- Needed: 200 a year, for a floor robot's rocking wheel arm. The part holds the arm's pivot on the base plate and sets the drive wheel's direction.
- Datum: the middle of its foot on the plate; x across the pivot, y along it.
- Pivot: axis 24 mm above the plate. Two flanged bushes, 18 mm outside, 16 mm long, flange 24 x 1 mm, pressed in from both ends. The 16 mm pin leaves 52.3 mm for the part with both flanges.
- Plate: 6 mm thick, with four M6 screws from below at x ±16, y ±15. Two 6 mm dowels stand 10 mm proud at x ±16, y 0; their distance may be 0.7 mm off.
- Load from the pin in a hard stop: 800 N up, away from the plate, with 12 N m tilting the pin, and 210 N fore and aft with 15 N m slewing it; swing 5° each way.

Direction depends on the bore being square to the line through the dowel holes, so both are milled in one block of 6061. It is 50 mm long, which with two 1 mm flanges leaves 0.3 mm of end play. That length also sets the bushes' middles 34 mm apart. Tilting puts 400 + 12,000/34 = 753 N up on one bush, and slewing puts 105 + 15,000/34 = 546 N across it. Together that is 930 N, or 3.6 MPa on its 16 x 16 mm. The load pulls the part off the plate, so the four screws carry it: 800/4 + 12,000/60 + 210 x 24/64 = 479 N on the worst one, where a tightened M6 clamps with several thousand.

One dowel enters a 6.03 mm reamed hole. The other enters a slot 6.03 mm wide and 7.5 mm long that points at the first, so it takes up the error in distance but still fixes the angle. Both are 12 mm deep for 10 mm of dowel. The M6 threads are blind, 16 mm deep, and their drilled ends stay 5 mm clear of the bore. The bore's ends are chamfered 0.5 mm for pressing in.

CAD program (FreeCAD, mm):

```python
"""Pivot block. Two dowels in the base plate aim it, and with it the drive wheel."""

import FreeCAD as App
import Part
from FreeCAD import Vector

BASE_Z0 = 30
BASE_T = 6
BASE_Z1 = BASE_Z0 + BASE_T
PIVOT_Z = 60
BUSH_D = 18
PILLOW_W, PILLOW_L, PILLOW_H, PILLOW_SCREWS = 45, 50, 38, (32, 30)  # the pivot block
PILLOW_THREAD, PILLOW_REAM, PILLOW_DRILL, DOWEL_DRILL = 16, 12, 14, 5.8  # depths of its threads and dowel holes, and the dowel drill's diameter
PILLOW_AXIS = PIVOT_Z - BASE_Z1
DOWEL_D = 6
DOWEL_PLAY = 0.03
DOWEL_SLOT = 7.5  # the second dowel of a pair stands in a slot that points at the first, so their distance may scatter
LEAD_IN = 0.5


def grid(centre, pitch):
    """Two or four places round a centre."""
    return sorted({(centre[0] + sx * pitch[0] / 2, centre[1] + sy * pitch[1] / 2) for sx in (1, -1) for sy in (1, -1)})


PILLOW_DOWELS = grid((0, 0), (PILLOW_SCREWS[0], 0))


def revolved(*points, angle=360):
    """The solid of (radius, z) points about z."""
    outline = [Vector(r, 0, z) for r, z in points]
    face = Part.Face(Part.makePolygon(outline + outline[:1]))
    return face.revolve(Vector(0, 0, 0), Vector(0, 0, 1), angle)


def tapped_hole(size, depth):
    """A blind thread down from z = 0, with the tap drill running on under it."""
    core, under = (size - PITCH[size]) / 2, depth + 3 * PITCH[size]
    return revolved((0, 0), (size / 2, 0), (size / 2, -depth), (core, -depth), (core, -under), (0, -under - 0.6 * core))


def drilled_hole(d, depth):
    """A blind hole down from z = 0, which ends in the drill's point."""
    return revolved((0, 0), (d / 2, 0), (d / 2, -depth), (0, -depth - 0.3 * d))


def dowel_slot(depth):
    """A slot along x down from z = 0, with its lead-in."""
    width = DOWEL_D + DOWEL_PLAY
    run = DOWEL_SLOT - width  # between the centres of its round ends
    side = [(width / 2 + LEAD_IN, 0), (width / 2, -LEAD_IN), (width / 2, -depth)]
    end = revolved((0, 0), *side, (0, -depth), angle=180)
    section = [Vector(-run / 2, -y, z) for y, z in side] + [Vector(-run / 2, y, z) for y, z in reversed(side)]
    middle = Part.Face(Part.makePolygon(section + section[:1])).extrude(Vector(run, 0, 0))
    ends = [
        end.rotated(Vector(0, 0, 0), Vector(0, 0, 1), -s * 90).translated(Vector(s * run / 2, 0, 0))
        for s in (1, -1)
    ]
    return middle.multiFuse(ends).removeSplitter()


PITCH = {3: 0.5, 4: 0.7, 5: 0.8, 6: 1, 8: 1.25}

block = Part.makeBox(PILLOW_W, PILLOW_L, PILLOW_H, Vector(-PILLOW_W / 2, -PILLOW_L / 2, 0))

# the bush's bore along y, countersunk at both ends
bore = revolved(
    (0, PILLOW_L / 2),
    (BUSH_D / 2 + LEAD_IN, PILLOW_L / 2),
    (BUSH_D / 2, PILLOW_L / 2 - LEAD_IN),
    (BUSH_D / 2, -PILLOW_L / 2 + LEAD_IN),
    (BUSH_D / 2 + LEAD_IN, -PILLOW_L / 2),
    (0, -PILLOW_L / 2),
)
bore = bore.rotated(Vector(0, 0, 0), Vector(1, 0, 0), 90).translated(Vector(0, 0, PILLOW_AXIS))
block = block.cut(bore)

# the holes in the underside
holes = [tapped_hole(6, PILLOW_THREAD).translated(Vector(x, y, 0)) for x, y in grid((0, 0), PILLOW_SCREWS)]

ream_r, sink_r = (DOWEL_D + DOWEL_PLAY) / 2, DOWEL_D / 2 + LEAD_IN
reamed = revolved((0, 0), (sink_r, 0), (ream_r, ream_r - sink_r), (ream_r, -PILLOW_REAM), (0, -PILLOW_REAM))
dowel_hole = reamed.fuse(drilled_hole(DOWEL_DRILL, PILLOW_DRILL))
holes.append(dowel_hole.translated(Vector(*PILLOW_DOWELS[0], 0)))
holes.append(dowel_slot(PILLOW_REAM).translated(Vector(*PILLOW_DOWELS[1], 0)))

for hole in holes:
    block = block.cut(hole.rotated(Vector(0, 0, 0), Vector(1, 0, 0), 180))

result = block.removeSplitter()
Part.show(result)
```
